The flight board of a small quadcopter carries a gyro, and the rotors shake the chassis at 130 to 180 turns a second. Find a soft mount for its four corners; that makes 400,000 a year.

The board is 1.0 mm thick, with 3.2 mm holes. In each hole stands a brass tube, 2.0 mm outside and 2.5 mm long, clamped between a chassis post about 3.8 mm across and a screw head 4.2 mm across. The board must touch none of these, and must not rattle. The line fits the mounts by hand.

Silicone is soft, and stretches enough to be pushed through the hole by hand and stripped from its mould in spite of the waist.

The piece is a spool. Its waist fills the 3.2 mm hole over the board's 1.0 mm, and its bore fits the 2.0 mm tube, so 0.6 mm of rubber keeps the board off the brass. Two lips, 4.6 mm across and 0.9 mm thick, grip the board from both sides and keep it off the post and the screw head.

Free, the spool is 2.8 mm tall. The tube stops the screw at 2.5 mm, so every mount is squeezed by the same 0.3 mm, however hard the screw is driven. The board between the lips doesn't give, so each lip loses 0.15 of its 0.9 mm, a sixth. That takes out the rattle.

It doesn't keep the rotors' shake from the gyro. Screw head and post press on about 9 mm² of lip over and under the board. In soft silicone, of 1.1 MPa, that makes 1.1 x 9 / 0.9 = 11 N/mm a mount, and a board of about 6 g with its parts bounces on four of them at some 430 Hz. Shake of 130 to 180 Hz passes in full, and grows by a tenth to a fifth. To halve it at 130 Hz the board would have to bounce at 75 Hz, on mounts some 33 times softer, which lips of this size can't be. So the writer of the flight program is asked to read the gyro 1,000 times a second and to put a second-order low-pass filter at 40 Hz on its signal, which leaves a tenth of the shake at 130 Hz and less above. The filter delays the signal by some 6 ms, which the tuning of the flight control has to allow for. The rubber itself holds back only what is faster than about 600 Hz.

The model, in FreeCAD:

```python
"""Board grommet."""

import FreeCAD as App
import Part
from FreeCAD import Vector

BOARD = (16.3, -22, 38, 26, 1)  # half its width, y, y, underside, thickness
BOARD_HOLE_D, GROMMET_D, GROMMET_LIP = 3.2, 4.6, 0.9
SPACER_D = 2

r, waist, t = GROMMET_D / 2, BOARD_HOLE_D / 2, BOARD[4]
grommet = Part.makeCylinder(waist, t).multiFuse([
    Part.makeCylinder(r, GROMMET_LIP, Vector(0, 0, -GROMMET_LIP)),
    Part.makeCylinder(r, GROMMET_LIP, Vector(0, 0, t)),
])
grommet = grommet.cut(Part.makeCylinder(SPACER_D / 2, t + 4 * GROMMET_LIP, Vector(0, 0, -2 * GROMMET_LIP)))

result = grommet.removeSplitter()
Part.show(result)
```
